The nose of our quadcopter needs something to land on at its left corner, and the receiver's antenna, up to 4.5 mm across, needs a place to pass through there.

Take the corner standoff's axis and the underside of the plate above as datum; x points outboard, y aft, mm. The part hangs under that plate. One screw comes up on the axis. It has a 3.8 head over a step 2.8 across and 2 long, and the step must seat on the plate. A camera side plate comes down in front, from y = -4.2 forward, between x = -5.1 and -3.1.

The lowest hard parts to keep off the ground are the screw heads further back, 7.7 below the datum, and the camera cage, 6 below. A knock on the nose can reach 50 N. The aircraft lands on grit and wet grass. 1,000 a year.

It has to touch down before the screw heads and spring back, so I mould it in TPU and let it hang 10.8 mm below the plate, 3.1 mm lower than the heads.

The part is a flange with an upright loop. The flange is 2.4 mm thick. The screw's 2 mm step seats on the plate and leaves the TPU squeezed by 0.4 mm: held firmly, but outside the metal clamp. The 2.7 mm hole grips the step.

The loop is 3 mm thick and stands inboard of the screw, so a key still reaches the head from below. It runs from y = -3.9 to 4.2, which leaves 0.3 mm to the camera's side plate. Its lower corners slope, so it slides over grass.

The antenna passes through a hexagonal eye, 5 mm across flats and 6.4 mm down. The eye also lets the loop give in a landing, with 1.9 mm of TPU left underneath.

The part in build123d (millimetres):

```python
"""Left skid."""

import math
from build123d import *

SOFT_GRIP = 0.1
SKID_T, SKID_LOOP_X, SKID_LOOP_W, SKID_FRONT, SKID_REAR, SKID_H = 2.4, -4.9, 3, -3.9, 4.2, 10.8
SKID_EYE, SKID_EYE_AF = (0, -6.4), 5
STEP_D = 2.8
STEP_HOLE = STEP_D - SOFT_GRIP


def polar(centre, radius, angle):
    return centre[0] + radius * math.cos(math.radians(angle)), centre[1] + radius * math.sin(math.radians(angle))


SKID_PLAN = [(SKID_LOOP_X, SKID_FRONT, 0), (1.2, SKID_FRONT, 1.5), (2.9, -2.2, 1.5), (2.9, 2.4, 1), (1.4, SKID_REAR, 1), (SKID_LOOP_X, SKID_REAR, 0)]
SKID_SIDE = [(SKID_FRONT, 0, 0), (SKID_FRONT, -8.6, 1.5), (-2, -SKID_H, 1.5), (2.4, -SKID_H, 1.5), (SKID_REAR, -8.4, 1.5), (SKID_REAR, 0, 0)]


def profile(corners, plane=Plane.XY):
    """A sketch of corners with their radii."""
    rounded = [corner for corner in corners if len(corner) > 2 and corner[2]]
    with BuildSketch(mode=Mode.PRIVATE) as sketch:
        with BuildLine():
            Polyline(*[corner[:2] for corner in corners], close=True)
        make_face()
        for radius in sorted({r for *_, r in rounded}):
            places = [(x, y) for x, y, r in rounded if r == radius]
            fillet([v for v in sketch.vertices() if any(math.dist((v.X, v.Y), place) < 0.01 for place in places)], radius)
    return plane * sketch.sketch


def upward(corners, height, z=0, mode=Mode.ADD):
    """Extrudes a plan (x, y) from z."""
    return extrude(profile(corners, Plane.XY.offset(z)), height, dir=(0, 0, 1), mode=mode)


def across(corners, x0, x1, mode=Mode.ADD):
    """Extrudes a side view (y, z) from x0 to x1."""
    return extrude(profile(corners, Plane.YZ.offset(x0)), x1 - x0, dir=(1, 0, 0), mode=mode)


hand = 1

with BuildPart() as skid:
    loop = SKID_LOOP_X, SKID_LOOP_X + SKID_LOOP_W
    upward(SKID_PLAN, SKID_T, -SKID_T)
    across(SKID_SIDE, *loop)
    across([(*polar(SKID_EYE, SKID_EYE_AF / math.sqrt(3), 60 * k), 1) for k in range(6)], *loop, Mode.SUBTRACT)
    Hole(STEP_HOLE / 2)
    if hand < 0:
        mirror(about=Plane.YZ, mode=Mode.REPLACE)

result = skid.part
```
